A robot's arm is built on two parallel square tubes. This part joins them at the free end. Heights are from the tubes' underside.

- Tubes: 70 x 70 x 6 mm, their outer faces 340 mm apart. They must be shut against dust.
- Between them a 10 mm shelf, its top at 60 mm, is welded to the back of this part. The shelf carries a belt pulley that pulls toward the column with up to about 2.4 kN, 1.2 kN in each of the belt's two runs.
- A cover of 1.5 mm sheet fits over the arm. Its front lies flat against this part up to 182 mm, then slopes back. Two M5 screws hold it, 220 mm apart, at 90 mm.
- Inside, the cover is 337 mm wide.
- One per machine, 120 a year.

Joining, shutting and carrying screws are all jobs for one flat plate across the end. It is laser-cut from 10 mm S235, with the two M5 threads made in a jig, and then welded to both tubes and the shelf. Ten millimetres gives M5 two diameters of thread and welds well to 6 mm tube.

The lower part is 340 x 70 mm, as wide and as high as the two tubes together, so it caps them and ties them together. The shelf's end is welded to it as well as to the tubes, and so the pulley's pull has a third edge to go into.

The upper part is 280 mm wide and rises to 170 mm. It backs the thin cover nearly to the line where the sheet slopes away at 182 mm. On each side it stays 28.5 mm clear of the cover's walls, so the cover drops on easily.

CAD program (CadQuery, mm):

```python
"""Tip plate, drawn lying flat: y is the height above the tubes' underside, and z points to the column."""

import cadquery as cq

ARM_Y = 170
BEAM = 70
TIP_T = 10
TIP_H = 170
COVER_SCREWS_Y = (-110, 110)
NOSE_SCREW_Z = 20


def make_tip_plate():
    arms = (
        cq.Workplane("XY")
        .box(2 * ARM_Y, BEAM, TIP_T, centered=(True, False, False))
        .edges("|Z")
        .fillet(3)
    )
    nose = (
        cq.Workplane("XY")
        .box(2 * (ARM_Y - 30), TIP_H, TIP_T, centered=(True, False, False))
        .edges("|Z")
        .fillet(8)
    )
    return (
        arms.union(nose)
        .faces(">Z")
        .workplane(origin=(0, 0, TIP_T))
        .pushPoints([(x, BEAM + NOSE_SCREW_Z) for x in COVER_SCREWS_Y])
        .hole(5)
    )


result = make_tip_plate()
```
